- Seals a sheet cover against the underside of a robot's cast base, so that coolant on the floor stays out of the cable room.
- Base: a machined ring between a 260 mm mouth and the 298 mm wall of a recess, both about the floor axis.
- Cover: flat steel, 296 mm across and 2 mm thick, held by six M5 screws evenly spaced on a 280 mm circle.
- Squeezed, the seal should be 1 mm thick, as the screw heads have little room above the floor.
- Exposed to cutting oil and water-based coolant; no pressure. The cover is opened for service and closed again.
- Number needed: 1,500 a year.

Coolant and oil rule out natural rubber, so I use NBR sheet. A cord in a groove would seal better, but it needs another cut in the casting, and there is no pressure to hold back.

To end at 1 mm, the sheet starts at 1.2 mm, a squeeze of one sixth. The outside is 296 mm, flush with the cover, so the cover's edge lines it up. The inside is 264 mm, which keeps the rubber 2 mm back from the mouth, where a fold could hang into the opening. The ring is then 16 mm wide. The six 5.5 mm holes leave 5.2 mm of rubber on both sides, so the seal isn't broken at the screws.

The screws stand 140 mm apart, and a 2 mm cover presses less between them. That is good enough against splash, but not for standing under water.

A steel-rule die cuts outline and holes in one stroke.

CAD program (FreeCAD, mm):

```python
"""Base gasket."""

import math
import FreeCAD as App
import Part
from FreeCAD import Vector


def polar(radius, angle):
    return radius * math.cos(math.radians(angle)), radius * math.sin(math.radians(angle))


def circle(pcd, count, start=0):
    return [Vector(*polar(pcd / 2, start + k * 360 / count), 0) for k in range(count)]


CLEARANCE = {3: 3.4, 4: 4.5, 5: 5.5, 6: 6.6, 8: 9, 10: 11, 12: 13.5}
RUBBER_SHEET = 1.2
BASE_MOUTH_R = 130
BASE_COVER_D = 296
BASE_COVER_BOLTS = circle(280, 6, 30)
BASE_COVER_BOLT_SIZE = 5
diameter = BASE_COVER_D
eye = 2 * BASE_MOUTH_R + 4
thickness = RUBBER_SHEET

cover = Part.makeCylinder(diameter / 2, thickness)
holes = [Part.makeCylinder(CLEARANCE[BASE_COVER_BOLT_SIZE] / 2, thickness, spot) for spot in BASE_COVER_BOLTS]
holes.append(Part.makeCylinder(eye / 2, thickness))
cover = cover.cut(holes)

result = cover
Part.show(result)
```
